A scanner slot runs round a hospital robot just above the floor. This part closes the slot from below at the rear half. Positions are from the robot's centre, y to the rear.

- It lies on a steel frame 46 mm above the floor. The frame's rim is 10 mm wide, 600 mm across outside, with its rear face at y 408.5 and corner radius 30.
- A rubber safety edge, 20 mm thick, is glued round the rim's outside and rises to 50 mm above the floor. Beside the wheels, as far as y 115, an aluminium bar takes its place.
- M4 threads in the frame at (±78, 326) and (±140, 374).
- The scanner looks out 76.5 mm above the floor. Its head, 71 mm across, reaches down to 47 mm above the floor at (0, 353).
- Castors at (±203, 300) sweep a radius of 69 mm.
- The drive tyres end at y 75 and come out sideways.
- Posts, 10 wide and 30 long, stand at (±283, 325); a cable rises at (−275, 351).
- Lamps above shine down on it.
- Wiped daily; carries nothing.
- 50 a year.

The skirt only covers, and the steel frame below carries it, so flat plastic sheet is enough. White ABS is coloured right through, needs no paint and throws back the lamps' light. It is 4 mm thick, so its top lies at 50 mm, well under the scanner's view. A router cuts it from sheet: a laser would melt the edges and give off poisonous fumes.

The outline stays 0.2 mm inside the frame's rim. Along the flanks only an 11 mm strip remains, which rests on the 10 mm rim. It stops at y 80, 5 mm behind the tyre, so the wheel can come out. It runs 280 mm forward from the notch's end without a screw: left loose, its tip lifts by 10 mm at a pull of under 0.2 N, and a cleaning cloth can catch and snap it. So double-sided acrylic foam tape, 9 mm wide and 0.5 mm thick, holds each strip to the rim over the whole length. The strips' top thus lies at 50.5 mm, still 26 mm under the scanner's view.

The castor openings have a radius of 74 mm, 5 mm more than the castors sweep. Beside them a notch runs back to y 360 and lets the posts and the cable through. The scanner's hole is 80 mm.

ABS grows more than steel: over the 280 mm between the outer screws, 20 °C makes about 0.45 mm. The 5.5 mm holes round M4 screws leave room for that. A strip's end lies up to 294 mm forward of the screws and moves about 0.47 mm along the rim; the foam gives that much, as such tape can shear by up to about three times its thickness, here 1.5 mm. Across the full 600 mm it makes about 0.96 mm, so each side may press 0.3 mm into the safety edge, whose soft rubber takes it. The aluminium bars don't give, but only the slim strips lie beside them, and there the tape keeps the strips in line with the rim: across its own 11 mm a strip grows by under 0.02 mm, and the gap is 0.2 mm.

CAD program (FreeCAD, mm):

```python
"""Rear skirt."""

import FreeCAD as App
import Part
from FreeCAD import Vector

SIDES = (-1, 1)  # left and right
CLEARANCE = {3: 3.4, 4: 4.5, 5: 5.5, 6: 6.6, 8: 9, 10: 11}
WIDTH = 630
LENGTH = 825
SKIRT_T = 4
EDGE_DEPTH = 20
EDGE_PROUD = (5, 16)  # how far the rubber safety edge stands out beyond the robot's body, at the flanks and at the ends
SKIRT_W, SKIRT_L, SKIRT_R = WIDTH + 2 * (EDGE_PROUD[0] - EDGE_DEPTH), LENGTH + 2 * (EDGE_PROUD[1] - EDGE_DEPTH), 30
WHEEL_GATE = 160
SKIRT_OPENING, SKIRT_OPENING_FRONT, SKIRT_NOTCH_Y = (578, 488), -185, 360
REAR_SKIRT_SCREWS = [(s * x, y) for x, y in ((78, 326), (140, 374)) for s in SIDES]
GUARD_REAR_Y = 353
GUARD_SKIRT_HOLE = 80
ROCKER_X = 203
REAR_CASTOR_Y = 300
REAR_CASTOR_SWEEP = 74


def upright_edges(shape, y_min):
    """The edges parallel to z that lie beyond y_min."""
    return [e for e in shape.Edges
            if e.BoundBox.ZLength > SKIRT_T / 2
            and e.BoundBox.XLength < 0.01
            and e.BoundBox.YLength < 0.01
            and e.CenterOfMass.y > y_min]


def drill(shape, points, d):
    holes = [Part.makeCylinder(d / 2, SKIRT_T + 2, Vector(x, y, -1)) for x, y in points]
    return shape.cut(holes)


def make_opening():
    width, length = SKIRT_OPENING
    opening = Part.makeBox(width, length, SKIRT_T, Vector(-width / 2, SKIRT_OPENING_FRONT, 0))
    parts = []
    for s in SIDES:
        parts.append(Part.makeCylinder(REAR_CASTOR_SWEEP, SKIRT_T, Vector(s * ROCKER_X, REAR_CASTOR_Y, 0)))
        # for the rear posts and the cable
        notch_w = width / 2 - ROCKER_X
        notch_x = s * (ROCKER_X + width / 2) / 2
        parts.append(Part.makeBox(notch_w, SKIRT_NOTCH_Y - REAR_CASTOR_Y, SKIRT_T,
                                  Vector(notch_x - notch_w / 2, REAR_CASTOR_Y, 0)))
    opening = opening.multiFuse(parts).removeSplitter()
    return opening.makeFillet(4, upright_edges(opening, WHEEL_GATE / 2))


def make_rear_skirt():
    """Foam tape, 9 wide and 0.5 thick, holds its two flank strips to the frame's rim.

    z = 0 is its underside, 46 mm above the ground.
    """
    width, rear = SKIRT_W - 0.4, (SKIRT_L - 0.4) / 2
    front = WHEEL_GATE / 2
    skirt = Part.makeBox(width, rear - front, SKIRT_T, Vector(-width / 2, front, 0))
    skirt = skirt.makeFillet(SKIRT_R, upright_edges(skirt, rear - 1))
    skirt = skirt.cut(make_opening())
    skirt = drill(skirt, REAR_SKIRT_SCREWS, CLEARANCE[5])
    skirt = drill(skirt, [(0, GUARD_REAR_Y)], GUARD_SKIRT_HOLE)
    return skirt.removeSplitter()


result = make_rear_skirt()
Part.show(result)
```
